- Reduces speed 3.5 to 1 and then drives the next wheel at 3.2 to 1, in a toy's gearbox. Z is measured from the ball's middle, along the axle.
- Turns freely on a fixed 2 mm steel pin.
- Input: acetal pinion, 8 teeth, module 0.5, 20 degrees, shift +0.3, 9 mm away, from Z 10.8 to 15.9.
- Output: acetal wheel, 32 teeth, same module and angle, shift -0.3, 10.5 mm away, from Z 13.9 to 16.4.
- Pin bosses, 4.4 mm across, end at Z 11.9 below and Z 16.9 above. The case floor is at Z 10.4.
- Tooth load at the output 3.2 N when the toy is twisted by hand; speed up to 2,400 rpm.
- 200,000 a year; greased for life.

Both ratios follow from the neighbours: 28 teeth for the input and 10 for the output, in one piece. Both mates are acetal, so this gear is PA6 and no mesh runs like on like.

The 28 teeth are 2.5 mm wide, from Z 10.9 to 13.4. The 10 teeth run on to Z 16.7, past both edges of the next wheel, by 0.3 mm at the upper one. Each of the two gears can shift 0.2 mm either way, so end play takes at most 0.1 mm off the mesh. At 3.2 N over 2.5 mm, with a form factor of 0.3, the root stress is about 9 MPa.

The lower boss stands higher than the wheel's underside, so a 5.2 mm recess lets it in. The pin is then held closer to the load. The bore is 2.15 mm, leaves 0.9 mm under the small teeth's roots, and has 0.2 mm to each boss. Both rings of teeth lie in the same mould half, which keeps them concentric.

CAD program (CadQuery, mm):

```python
"""First gear."""

import math
import cadquery as cq

MODULE, PRESSURE_ANGLE, SHIFT, TOOTH_THINNING = 0.5, 20, 0.3, 0.04
PINION_ADDENDUM, WHEEL_ADDENDUM, DEDENDUM = 0.95, 1.15, 1.35  # long teeth stay in mesh when the bores' play is taken up
STAGES = ((8, 28), (10, 32), (10, 36))
LAYERS = ((10.9, 13.4), (13.9, 16.4), (16.9, 19.9))
PIN_BORE = 2.15
PIN_BOSS_D = 4.4
END_PLAY = 0.2


def polar(radius, angle):
    return radius * math.cos(math.radians(angle)), radius * math.sin(math.radians(angle))


def teeth(count, z):
    """Involute outline at height z with a tooth on +X; pinions are shifted out and wheels in."""
    shift, addendum = (SHIFT, PINION_ADDENDUM) if count < 17 else (-SHIFT, WHEEL_ADDENDUM)
    angle, pitch = math.radians(PRESSURE_ANGLE), MODULE * count / 2
    base, tip, root = pitch * math.cos(angle), pitch + MODULE * (addendum + shift), pitch - MODULE * (DEDENDUM - shift)
    involute = lambda a: math.tan(a) - a
    at_pitch = (math.pi / 2 + 2 * shift * math.tan(angle) - TOOTH_THINNING / MODULE) / count
    half = lambda r: math.degrees(at_pitch + involute(angle) - involute(math.acos(min(base / r, 1))))
    start, heel = max(base, root + 0.15), root + 0.1
    middle = (start + tip) / 2
    outline = cq.Workplane("XY", origin=(0, 0, z)).moveTo(*polar(heel, -half(start)))
    for k in range(count):
        turn = 360 * k / count
        outline = (
            outline.lineTo(*polar(start, turn - half(start)))
            .threePointArc(polar(middle, turn - half(middle)), polar(tip, turn - half(tip)))
            .lineTo(*polar(tip, turn + half(tip)))
            .threePointArc(polar(middle, turn + half(middle)), polar(start, turn + half(start)))
            .lineTo(*polar(heel, turn + half(start)))
            .threePointArc(polar(root, turn + 180 / count), polar(heel, turn + 360 / count - half(start)))
        )
    return outline.close()


def bore(foot, floor, top, lead=0.3):
    """The drafted pocket over the pin boss and the pin bore with its lead-in, as one turned tool."""
    pocket = PIN_BOSS_D / 2 + 0.4
    return (
        cq.Workplane("XZ")
        .moveTo(0, foot)
        .lineTo(pocket, foot)
        .lineTo(pocket - (floor - foot) * math.tan(math.radians(3)), floor)
        .lineTo(PIN_BORE / 2 + lead, floor)
        .lineTo(PIN_BORE / 2, floor + lead)
        .lineTo(PIN_BORE / 2, top)
        .lineTo(0, top)
        .close()
        .revolve(360, (0, 0, 0), (0, 1, 0))
    )


PIN_BOSS_TOP = LAYERS[0][0] + 1
GEAR_TOP = LAYERS[1][1] + 0.3


def make_first_gear():
    """The wheel of one stage with the pinion of the next."""
    foot, step = LAYERS[0]
    wheel = teeth(STAGES[0][1], foot).extrude(step - foot)
    pinion = teeth(STAGES[1][0], step).extrude(GEAR_TOP - step)
    return wheel.union(pinion).cut(bore(foot, PIN_BOSS_TOP + END_PLAY, GEAR_TOP))


result = make_first_gear()
```
